A small video camera sits between two upright plates in a drone's nose. Design that plate; one drawing serves both sides, 800 a year.

Take the point halfway between the decks as datum. The deck faces are 12.5 mm above and below it. Each deck has two round-ended slots, one for each plate. They are 14 × 2.5 mm, run fore and aft and are centred on the datum in that direction. The upper deck is 2 mm thick and the lower one 4 mm. The slots' centre lines are 21.2 mm apart across the frame.

The camera is 19 mm wide and held by one M2 screw in each side at the datum's height. Crews want to shift it fore and aft and tilt it by hand. The plate must not rattle once the upper deck is screwed down.

Two of these plates, 2 mm thick, stand 19.2 mm apart. In a 2.5 mm slot they have enough play to close on the 19 mm camera when its screws are tightened.

The plate is routed from carbon-epoxy sheet. Tabs 12 mm long enter both decks and end flush with the upper one. The shoulders beside them are 25.1 mm apart, 0.1 mm more than the decks, so the upper deck springs onto them and stops the rattle. A round cutter can't leave a sharp corner at a tab's root, so each has a 1.1 mm radius relief, and the shoulder seats flat.

A level slot, 11 × 2.2 mm, lets the M2 screw slide fore and aft and turn for tilt. The plate is 25 mm long at its feet and about 17 mm at the waist, with a 10 × 6 mm window above and below the slot. It is symmetrical, so it can't be fitted wrongly.

The part in FreeCAD (millimetres):

```python
"""Camera plate. Lies flat: x along the frame, y upright."""

import math

import FreeCAD as App
import Part
from FreeCAD import Vector

BAY_H = 25
M2_HOLE = 2.2
CORNER_R = 1.1  # least inside corner of a routed opening
OUTLINE_R = 3
CAMERA_T = 2
CAMERA_NIP = 0.1  # more than the gap between the decks, so that the upper deck springs onto the shoulders
CAMERA_L, CAMERA_WAIST, CAMERA_FOOT = 25, 15, 5  # rear half as the front
TAB_L, TAB_H, TAB_RELIEF_R, TAB_LEAD_IN = 12, 2, 1.1, 0.4
PIVOT_SLOT_L, CAMERA_WINDOW, CAMERA_WINDOW_Z = 11, (10, 6), 7  # upper window as the lower


def rounded(corners):
    """A face through corners (x, y, radius), clockwise. A half-round relief joins two sharp corners in a row."""
    points = [Vector(x, y, 0) for x, y, radius in corners]
    bends = []
    for i, (x, y, radius) in enumerate(corners):
        p = points[i]
        if not radius:
            bends.append((p, p, p))
            continue
        u = (points[i - 1] - p).normalize()
        v = (points[(i + 1) % len(points)] - p).normalize()
        half_angle = u.getAngle(v) / 2
        setback = radius / math.tan(half_angle)
        middle = p + (u + v).normalize() * (radius / math.sin(half_angle) - radius)
        bends.append((p + u * setback, middle, p + v * setback))
    edges = []
    for i, (start, middle, end) in enumerate(bends):
        j = (i + 1) % len(bends)
        if corners[i][2]:
            edges.append(Part.Arc(start, middle, end).toShape())
        following = bends[j][0]
        if corners[i][2] or corners[j][2]:
            edges.append(Part.LineSegment(end, following).toShape())
        else:
            d = following - end
            bottom = (end + following) * 0.5 + Vector(d.y, -d.x, 0) * 0.5
            edges.append(Part.Arc(end, bottom, following).toShape())
    return Part.Face(Part.Wire(edges))


def across(half):
    """Corners of the +x half, and their images in x."""
    return half + [(-x, y, r) for x, y, r in reversed(half) if x]


def along(half):
    """Corners of the +y half, and their images in y."""
    return half + [(x, -y, r) for x, y, r in reversed(half) if y]


shoulder = (BAY_H + CAMERA_NIP) / 2
up = Vector(0, 0, CAMERA_T)
plate = rounded(across(along([
    (TAB_L / 2, BAY_H / 2 + TAB_H, TAB_LEAD_IN),
    (TAB_L / 2, shoulder, 0),
    (TAB_L / 2 + 2 * TAB_RELIEF_R, shoulder, 0),
    (CAMERA_L / 2, shoulder, CORNER_R),
    (CAMERA_L / 2, shoulder - CAMERA_FOOT, OUTLINE_R),
    (CAMERA_WAIST / 2, 0, CAMERA_FOOT),
]))).extrude(up)

r = M2_HOLE / 2
x = PIVOT_SLOT_L / 2 - r
slot = Part.Wire([
    Part.LineSegment(Vector(-x, -r, 0), Vector(x, -r, 0)).toShape(),
    Part.Arc(Vector(x, -r, 0), Vector(x + r, 0, 0), Vector(x, r, 0)).toShape(),
    Part.LineSegment(Vector(x, r, 0), Vector(-x, r, 0)).toShape(),
    Part.Arc(Vector(-x, r, 0), Vector(-x - r, 0, 0), Vector(-x, -r, 0)).toShape(),
])
plate = plate.cut(Part.Face(slot).extrude(up))

window_l, window_h = CAMERA_WINDOW
for y in (-CAMERA_WINDOW_Z, CAMERA_WINDOW_Z):
    window = rounded(across([
        (window_l / 2, y + window_h / 2, 2 * CORNER_R),
        (window_l / 2, y - window_h / 2, 2 * CORNER_R),
    ]))
    plate = plate.cut(window.extrude(up))

result = plate
Part.show(result)
```
